This small gear sits on the servo motor that swings a palletizing robot round. All heights are from the motor's flange face.

- Shaft: 22 mm in diameter, from a shoulder at 10 mm to its end at 55 mm. The key is 6 mm wide and stands 13.5 mm above the axis. An M8 thread in the end takes a screw with a 28 mm washer, 7 mm thick.
- Mating wheel: 78 teeth, module 2, 20°, on an axis 100 mm away. Its face runs from 33 to 53 mm.
- The gear stands in a well 60 mm across and 67 mm deep, and comes out with the motor.
- Peak torque 30 N m, up to 3,000 rpm, in grease, reversing often.
- 300 a year.

The wheel and the 100 mm centre distance leave 22 teeth. That makes 48 mm over the tips, which lifts out through the 60 mm well.

The teeth run from 31 to 56 mm, so they cover the wheel's face with 2 and 3 mm to spare. The end at 56 mm stands 1 mm proud of the shaft, so the washer clamps the gear against the shaft's shoulder.

The hub below the teeth is 36 mm across, less than the 39 mm root circle, so the hob runs out freely. Over the keyway it still has 4.2 mm of steel.

At 30 N m the tooth force is 1.36 kN, and the root sees about 1,360 / (20 x 2 x 0.33) = 103 MPa. 16MnCr5 is hobbed and case-hardened for wear, and the bore is ground after hardening. The flanks stay as hobbed, thinned by 0.1 mm.

The model, in CadQuery:

```python
"""J1 pinion."""

import math
import cadquery as cq

LEAD = 0.5  # lead-in chamfer
SHAFT_DIAMETER, SHAFT_END, SHAFT_SHOULDER = 22, 55, 10
KEY_WIDE, KEY_HIGH = 6, 13.5  # DIN 6885 key
TURRET_DECK = 357
MODULE = 2
PINION_TEETH = 22
BACKLASH = 0.1
GEAR_FACE_TOP = 324
HUB_RADIUS = 18

PINION_FACE = (TURRET_DECK - GEAR_FACE_TOP - 2, SHAFT_END + 1)
PINION_TIP = MODULE * (PINION_TEETH + 2) / 2


def polar(radius, angle):
    return radius * math.cos(math.radians(angle)), radius * math.sin(math.radians(angle))


def spur_outline(teeth):
    """Involute teeth of 20 degrees, the first on +x."""
    pitch, pressure = MODULE * teeth / 2, math.radians(20)
    base, root, tip = pitch * math.cos(pressure), pitch - 1.25 * MODULE, pitch + MODULE + 0.2

    def involute(r):
        a = math.acos(min(base / r, 1))
        return math.tan(a) - a

    def half(r):
        return math.degrees((math.pi * MODULE - 2 * BACKLASH) / (4 * pitch) + involute(pitch) - involute(r))

    radii = [root + (tip - root) * k / 6 for k in range(7)]
    sketch = cq.Workplane("XY").moveTo(*polar(root, -half(root)))
    for middle in (360 * k / teeth for k in range(teeth)):
        sketch = (
            sketch
            .spline([polar(r, middle - half(r)) for r in radii[1:]], includeCurrent=True)
            .lineTo(*polar(tip, middle + half(tip)))
            .spline([polar(r, middle + half(r)) for r in radii[-2::-1]], includeCurrent=True)
            .lineTo(*polar(root, middle + 360 / teeth - half(root)))
        )
    return sketch.close()


hub = (
    cq.Workplane("XY", origin=(0, 0, SHAFT_SHOULDER))
    .circle(HUB_RADIUS)
    .extrude(PINION_FACE[0] - SHAFT_SHOULDER)
    .faces("<Z").edges().chamfer(LEAD)
)

blank = (
    cq.Workplane("XY", origin=(0, 0, PINION_FACE[0]))
    .circle(PINION_TIP)
    .extrude(PINION_FACE[1] - PINION_FACE[0])
    .faces("<Z").edges().chamfer(LEAD)
    .faces(">Z").edges().chamfer(1)
    .union(hub)
    .faces(">Z").workplane(origin=(0, 0, PINION_FACE[1]))
    .hole(SHAFT_DIAMETER)
    .edges("%CIRCLE").edges(cq.selectors.RadiusNthSelector(0)).chamfer(LEAD)
)

teeth = spur_outline(PINION_TEETH).extrude(PINION_FACE[1])

keyway = cq.Workplane("XY").box(KEY_HIGH + 0.3, KEY_WIDE, PINION_FACE[1], centered=(False, True, False))

result = blank.intersect(teeth).cut(keyway)
```
